Two of these carry a backpack battery on its shoulder straps, one behind each shoulder. Heights are from the pack's foot, distances from its flat plastic back.

Three M6 button-head screws, 10.5 mm across the head, go in through your part and the back at heights 160, 300 and 410, in one upright line. They lead to the cells and the case. The strap ends at two upright M5 bolts straight out from that line, at heights 128 and 482, each 27 mm off the back. Foam pads, 50 mm thick, cover the screws between heights 140 and 430; nothing hard may come within 10 mm of the wearer.

The worst pull is the pack's 150 N with 300 N from its tether, shared by the two parts: 225 N upward at the top bolt. Rain and sweat reach it. 100 a year.

All five fixings lie in one upright plane, so one bent strip joins them and the plastic back carries none of the strap's pull.

The strip is 25 mm wide and 4 mm thick, with both ends turned out at right angles to hold the strap bolts. The top bolt stands 25 mm from the middle of the upright, so 225 N bend it with 5.6 N m. With a section modulus of 67 mm3 that gives 84 MPa, or 114 MPa across the top screw's hole, where 5052-H32 yields at about 190 MPa.

I chose 5052 because it bends cold without cracking, here round a 4 mm inside radius, and stands up to sweat and rain. Laser and press brake need no tool of their own for 100 a year.

The ends reach 37 mm off the back, 13 mm short of the pads' face, and their corners are rounded to 10 mm. The holes are 6.6 mm for the M6 screws and 5.5 mm for the bolts.

The model, in CadQuery:

```python
"""Harness bar. Leads the weight of the cells straight into a shoulder strap; bedded on sealant round its screws."""

import cadquery as cq

PACK_H = 482
HARNESS_Z = (128, 482)
HARNESS_W = 25
HARNESS_T = 4
HARNESS_OUT = 37
HARNESS_BOLT = 27
HARNESS_BEND = 4
CELL_SCREW_Z = (160, 300)
PILLAR_Z = (68, 410)


def bent_part(out, heights, bend, thickness, width):
    """A strip bent in XZ, centred across Y."""
    low, high = heights[0] - thickness / 2, heights[1] + thickness / 2
    inside = (
        cq.Workplane("XY", origin=(thickness, 0, low + thickness))
        .box(out, 2 * width, high - low - 2 * thickness, centered=(False, True, False))
        .edges("|Y and <X")
        .fillet(bend)
    )
    return (
        cq.Workplane("XY", origin=(0, 0, low))
        .box(out, width, high - low, centered=(False, True, False))
        .edges("|Y and <X")
        .fillet(bend + thickness)
        .cut(inside)
    )


result = (
    bent_part(HARNESS_OUT, HARNESS_Z, HARNESS_BEND, HARNESS_T, HARNESS_W)
    .edges("|Z and >X")
    .fillet(HARNESS_OUT - HARNESS_BOLT)
)

screw_holes = (
    cq.Workplane("YZ")
    .pushPoints([(0, z) for z in (*CELL_SCREW_Z, PILLAR_Z[1])])
    .circle(6.6 / 2)
    .extrude(HARNESS_T)
)
bolt_holes = cq.Workplane("XY").center(HARNESS_BOLT, 0).circle(5.5 / 2).extrude(2 * PACK_H)

result = result.cut(screw_holes).cut(bolt_holes)
```
